Base of a hand-held vacuum lifter: it grips work below and carries frame, pump and batteries above. Datum: centre of the top face, x lengthwise.
- Hold 80 kg twice over at -60 kPa, on work 180 mm wide; length up to 340 mm.
- M5 frame screws at x 0, ±55.5, ±111, y ±46, pulling up to 350 N each; M5 studs at (±126, ±50).
- M4 screws at (-126, ±28), (0, -20), (0, 12), (55, ±14), (129, ±14).
- Pump mounts, 10 mm wide, hang 10.3 mm down at (-111.3, -23.2), (-111.3, 12.8), (-59.8, -30), (-59.8, 12.8).
- G1/8 pump port at (20, 31.2), behind a 40 x 3 mm filter at (31, 31.2) with a central M3 screw.
- M5 air tappings at (35, -30), (-13, 14); studs 3.5 mm.
- Foam seal, 16.6 x 15 mm, held only by a press of 0.3 mm a side, standing 8 mm out round a 4 mm mat.
- Air reserve 0.2 L, mat windows included; grooves in the mat link all its windows, the filter's too.
- Low mass; 300 a year.

Twice 785 N at 60 kPa needs 262 cm². At 305 x 160 mm, with a 2 mm rim and the seal's 16 mm channel inside it, 332 cm² remain. I mill the plate from 6061-T6, since threads, channel and air spaces then come from one block without joints to leak.

The plate is 15 mm thick. Screw holes in the top face go 9.5 mm deep and stay blind, and the pump mounts get wells of 12 x 11 mm. The seal's channel is 7 mm deep, so 8 mm of foam stand out.

Seven cells, 11.5 mm deep, give 0.22 L together with the mat's 4 mm windows, and save 0.45 kg. The 3.5 mm left above them takes the full stud of an M5 fitting. Ribs of 12 and 18 mm between the cells take the screws near the middle.

The filter takes the eighth cell's place. Its seat has a ring-shaped space 1.5 mm deep behind it, so air from the whole disc reaches the off-centre port, and a 10 mm boss holds the screw.

The model, in CadQuery:

```python
"""Suction plate."""

import math
import cadquery as cq

PAD_L, PAD_W, PAD_R = 305, 160, 30
DECK, PAD_EDGE_R = 23, 2
RIM, SEAL_W, SEAL_H = 2, 16, 15  # seal in a channel behind the rim
SQUEEZE, MAT_T = 4, 4
PLATE_T = DECK - SQUEEZE - MAT_T
CHANNEL = SEAL_H - DECK
MAT_INSET = RIM + SEAL_W
CELL_X, CELL_Y, CELL_DEEP, CELL_R = ((6, 50), (68, 103)), (3, 57), 11.5, 7
PORT_D = 9.728
FILTER_D = 40
FILTER_PLAY = 0.6
FILTER_SEAT = 5
FILTER_TAP = 5.5
PLENUM_D, PLENUM_BOSS, PLENUM_DEEP, PORT_OFFSET = 35, 10, 1.5, 11
TAP_DEEP = 9.5  # every screw hole in the plate is blind
WELL_D, WELL_DEEP = 12, 11  # room for the pump's well nuts; elsewhere the deck is flat, and water runs off it
FRAME_PITCH, FRAME_Y = 55.5, 46
FRAME_SCREWS = [(k * FRAME_PITCH, y) for y in (-FRAME_Y, FRAME_Y) for k in range(-2, 3)]
POST_X, POST_Y = 126, 50
POSTS = [(x, y) for x in (-POST_X, POST_X) for y in (-POST_Y, POST_Y)]
TRAY_SCREWS = [(-126, -28), (-126, 28), (0, -20), (0, 12)]
PUMP_X = -106
PUMP_Y = -9.5
PUMP_FEET = [(-5.3, -13.7), (-5.3, 22.3), (46.2, -20.5), (46.2, 22.3)]
BARB_Y = 40.7
AIR_Y = PUMP_Y + BARB_Y
PORT_X = 20
FILTER_AT = (PORT_X + PORT_OFFSET, AIR_Y)
HOSE_L = 20
TAPPING_REACH = 5
VENT_X = 35
VALVE_Y = -3
VENT_AT = (VENT_X, VALVE_Y - HOSE_L - 2 - TAPPING_REACH)
SENSE_AT = (-13, 14)
PACK_X = 92
STRAP_Y = 14
STRAP_SCREW = 37
STRAP_SCREWS = [(PACK_X + a * STRAP_SCREW, b * STRAP_Y) for a in (-1, 1) for b in (-1, 1)]


def pad_outline(inset=0):
    """Length, width and corner radius of the pad's outline, so far inside."""
    return PAD_L - 2 * inset, PAD_W - 2 * inset, PAD_R - inset


def plate_threads():
    """Place and size of each thread in the deck; the last two M5 open into cells, for the valve and the sensor."""
    return [(p, 4) for p in TRAY_SCREWS + STRAP_SCREWS] + [(p, 5) for p in FRAME_SCREWS + POSTS + [VENT_AT, SENSE_AT]]


def pump_feet():
    return [(PUMP_X + x, PUMP_Y + y) for x, y in PUMP_FEET]


def cells():
    """Middle, length and width of each reserve cell."""
    every = [((a * sum(span) / 2, b * sum(CELL_Y) / 2), span[1] - span[0], CELL_Y[1] - CELL_Y[0]) for span in CELL_X for a in (-1, 1) for b in (-1, 1)]
    return [cell for cell in every if math.dist(cell[0], FILTER_AT) > FILTER_D / 2]


def rounded_block(length, width, radius, height, origin=(0, 0, 0)):
    """Block with rounded upright edges, from the middle of its base or top."""
    return cq.Workplane("XY", origin=origin).rect(length, width).extrude(height).edges("|Z").fillet(radius)


seat = FILTER_SEAT - PLATE_T

plate = rounded_block(*pad_outline(), -PLATE_T).faces(">Z").edges().fillet(PAD_EDGE_R)

channel = rounded_block(*pad_outline(RIM), -PLATE_T, (0, 0, CHANNEL)).cut(
    rounded_block(*pad_outline(MAT_INSET), -PLATE_T, (0, 0, CHANNEL))
)
plate = plate.cut(channel)

for middle, length, width in cells():
    plate = plate.cut(rounded_block(length, width, CELL_R, CELL_DEEP, (*middle, -PLATE_T)))

filter_seat = cq.Workplane("XY", origin=(*FILTER_AT, -PLATE_T)).circle((FILTER_D + FILTER_PLAY) / 2).extrude(FILTER_SEAT)
plenum = cq.Workplane("XY", origin=(*FILTER_AT, seat)).circle(PLENUM_D / 2).circle(PLENUM_BOSS / 2).extrude(PLENUM_DEEP)
filter_tap = cq.Workplane("XY", origin=(*FILTER_AT, seat)).circle(3 / 2).extrude(FILTER_TAP)
plate = plate.cut(filter_seat).cut(plenum).cut(filter_tap)

for place, size in plate_threads():
    plate = plate.pushPoints([place]).hole(size, TAP_DEEP)
plate = plate.pushPoints(pump_feet()).hole(WELL_D, WELL_DEEP)
plate = plate.pushPoints([(PORT_X, AIR_Y)]).hole(PORT_D, PLATE_T)

result = plate
```
